Below a drone, the roll motor of the camera head is held between two 2 mm plates, 30 mm apart, and hangs by them from a vertical 25 mm tube midway between. Heights are from the roll axis. The tube ends at 36 mm and has a 3.4 mm cross hole, front to back, at 57 mm; the plates have openings of at least 12 mm there. M3 bolts through both plates pass 16 mm to each side of the tube at 42 and 72 mm. The motor's housing reaches up to 33 mm. Two pieces, one in front of the tube and one behind, 1 mm apart, must grip it and carry 35 N m, fore and aft, in a 3 g landing. Two per aircraft make 300 a year.

Thin plates would bend if the tube were held at separate points, so one long block on each side fills the whole space between plate and tube. Both are the same part, milled from aluminium 6061-T6 bar in two set-ups.

Each is 14.5 mm thick, which with the 1 mm gap makes up the 30 mm, and has a 25 mm half bore. It is 38 mm long, from 38 to 76 mm above the axis, so it takes in both pairs of bolts and clears the motor by 5 mm. The bolt pairs are 30 mm apart: 35 N m gives 1.2 kN on a pair, or about 600 N a bolt, which M3 holds easily.

A hole in the middle takes a bolt through the tube, so the camera can't slip off or turn if the grip slackens. Its head and nut lie in the plates' openings. The sides are scalloped between the bolts to save weight.

The model, in build123d:

```python
"""Roll clamp. Half the long clamp between the roll motor's two plates: it leads the camera's overhang into the tube (along Y) without bending them. The origin is on the tube's axis, 57 mm above the roll axis."""

import math
from build123d import *

TUBE_D = 25
M3_CLEAR = 3.4
CLAMP_HALF, CLAMP_BOLT, CLAMP_SLIT = 15, 16, 1
CHEEK_CLAMPS = (42, 72)
TEE_LUG = 4
TEE_WAIST = 14.5
TEE_SCALLOP = 12


def polar(r, angle, side=0):
    """The point r out along a ray, and side to its left."""
    c, s = math.cos(math.radians(angle)), math.sin(math.radians(angle))
    return (r * c - side * s, r * s + side * c)


def clamp_bolts(radii, angles=(0,), side=CLAMP_BOLT):
    return [polar(r, a, s * side) for a in angles for r in radii for s in (-1, 1)]


def circles(points, d, plane=Plane.XY):
    with BuildSketch(plane) as sketch:
        with Locations(*points):
            Circle(d / 2)
    return sketch.sketch


def level(z):
    return Plane.XY.offset(z)


CUT, CENTRE = Mode.SUBTRACT, [(0, 0)]
ROLL_CLAMP_AT = sum(CHEEK_CLAMPS) / 2
ROLL_CLAMP_BOLTS = [(y, x - ROLL_CLAMP_AT) for x, y in clamp_bolts(CHEEK_CLAMPS)]

with BuildPart() as part:
    with BuildSketch(level(CLAMP_SLIT / 2)):
        RectangleRounded(2 * (CLAMP_BOLT + TEE_LUG), CHEEK_CLAMPS[1] - CHEEK_CLAMPS[0] + 2 * TEE_LUG, TEE_LUG)
        with Locations(*[(s * (TEE_WAIST + TEE_SCALLOP), 0) for s in (-1, 1)]):
            Circle(TEE_SCALLOP, mode=CUT)
    extrude(amount=CLAMP_HALF - CLAMP_SLIT / 2)
    extrude(circles(CENTRE, TUBE_D, Plane.XZ), TUBE_D, both=True, mode=CUT)
    extrude(circles(ROLL_CLAMP_BOLTS + CENTRE, M3_CLEAR), CLAMP_HALF, mode=CUT)

result = part.part
```
